Grit and weld beads would soon destroy the magnets under a blasting crawler, so their case needs armour underneath. The case is 138 mm wide. Its flat sole is 164 mm long and stands 12.7 mm off the wall while the tyres are unloaded, and 3 to 4 mm less once they are loaded; at both ends a ramp rises at 30 degrees, 13.9 mm along the slope. Each ramp has two M4 threads for button-head screws, 48 mm each side of the middle and 8.5 mm up the slope. The magnets lie in pockets that open in the sole and end 3.4 mm short of its rear end; the armour must keep them shut. Two mounting screws must stay reachable from below at the rear, in 11 mm holes 24 mm each side of the middle, centred 4 mm beyond the sole's end. At least 11 mm of gap must remain below the armour on unloaded tyres, so that a 6 mm weld bead still passes when they are loaded, and it must not weaken the magnets' pull. It gets wet with salt water. There are two cases per crawler, so 120 pieces a year.

Mild steel would carry the field from pole to pole and cost pull, so the sheet is stainless 316, which is practically non-magnetic and stands salt water. At 1.2 mm it leaves 11.5 mm to the wall, and 7.5 to 8.5 mm once the tyres are loaded.

It is one laser-cut blank with two bends. The lips follow the 30 degree ramps for 13.5 mm, a little short of their ends, so a weld bead ahead meets a slope and not a sheet edge. The inside bend radius equals the thickness, which an ordinary press brake makes without cracking.

Four 4.5 mm holes in the lips take the screws. Up on the slopes, their button heads, 2.2 mm high, stay above the sole's level and can't catch a bead. Cap heads, 4 mm high, would hang below the armour.

At the rear, two notches 13 mm wide cut through the lip and 2.5 mm into the flat. That leaves 1 mm all round the 11 mm screw holes, so the case comes off with its armour on. The magnets' pockets end 3.4 mm short of the sole's end, so the flat still reaches at least 0.9 mm past them and keeps them shut.

The part in CadQuery (millimetres):

```python
"""Wear plate."""

import math
import cadquery as cq

SIDES = (1, -1)
CLEAR = {3: 3.4, 4: 4.5, 5: 5.5, 6: 6.6, 8: 9, 12: 13}

CASE_L = 138
WALL_GAP, SKID_T, SKID_BEND, POTTING = 11.5, 1.2, 1.2, 0.3  # the loaded tyres take 3 to 4 off the gap, which leaves room for a weld of 6; epoxy lies between magnets and wear plate
SOLE_Z, SOLE, RAMP, RAMP_ANGLE, SKID_LIP, SKID_SCREW_AT = WALL_GAP + SKID_T, (-58, 106), 12, 30, 13.5, 8.5  # the wear plate's lips are screwed to the ramps
SKID_SCREW_X = 48
SKID_NOTCH = (13, 2.5)
MAGNET = (60, 50, 20)
MAGNET_Z = SOLE_Z + POTTING
YOKE_Z = MAGNET_Z + MAGNET[2]
CASE_SCREW_X = 24


def on_ramp(sole, end, along, out=0):
    """(y, z) on the front (-1) or rear (1) ramp of a sole, so far along it and so far out from it."""
    rise = math.radians(RAMP_ANGLE)
    return sole[end > 0] + end * (along * math.cos(rise) + out * math.sin(rise)), SOLE_Z + along * math.sin(rise) - out * math.cos(rise)


def ramp_way(end):
    """The way that a ramp faces."""
    return 0, end * math.sin(math.radians(RAMP_ANGLE)), -math.cos(math.radians(RAMP_ANGLE))


def skid(sole, length, screw_x):
    """A stainless sheet under a sole, with a lip bent up each ramp."""
    bend = SKID_BEND * math.tan(math.radians(RAMP_ANGLE / 2))  # from a corner of the sole to where its bend starts
    sheet = (
        cq.Workplane("YZ", origin=(-length / 2, 0, 0))
        .moveTo(*on_ramp(sole, -1, SKID_LIP))
        .lineTo(*on_ramp(sole, -1, bend))
        .tangentArcPoint((sole[0] + bend, SOLE_Z), relative=False)
        .lineTo(sole[1] - bend, SOLE_Z)
        .tangentArcPoint(on_ramp(sole, 1, bend), relative=False)
        .lineTo(*on_ramp(sole, 1, SKID_LIP))
        .lineTo(*on_ramp(sole, 1, SKID_LIP, SKID_T))
        .lineTo(*on_ramp(sole, 1, bend, SKID_T))
        .tangentArcPoint((sole[1] - bend, WALL_GAP), relative=False)
        .lineTo(sole[0] + bend, WALL_GAP)
        .tangentArcPoint(on_ramp(sole, -1, bend, SKID_T), relative=False)
        .lineTo(*on_ramp(sole, -1, SKID_LIP, SKID_T))
        .close()
        .extrude(length)
    )
    for end in SIDES:
        seat = cq.Plane(origin=(0, *on_ramp(sole, end, SKID_SCREW_AT, SKID_T)), xDir=(1, 0, 0), normal=ramp_way(end))
        screws = cq.Workplane(seat).pushPoints([(-screw_x, 0), (screw_x, 0)]).circle(CLEAR[4] / 2).extrude(-SKID_T)
        sheet = sheet.cut(screws)
    return sheet


def make_wear_plate():
    """Armours the magnets and shuts their pockets; its notches pass the rear screws. Its origin lies on the wall, 58 behind the sole's front end; y runs to the rear, z away from the wall"""
    wide, root = SKID_NOTCH
    notches = (
        cq.Workplane("XY", origin=(0, SOLE[1] - root, 0))
        .pushPoints([(-CASE_SCREW_X, 0), (CASE_SCREW_X, 0)])
        .box(wide, root + 2 * RAMP, YOKE_Z, centered=(True, False, False))
    )
    return skid(SOLE, CASE_L, SKID_SCREW_X).cut(notches)


result = make_wear_plate()
```
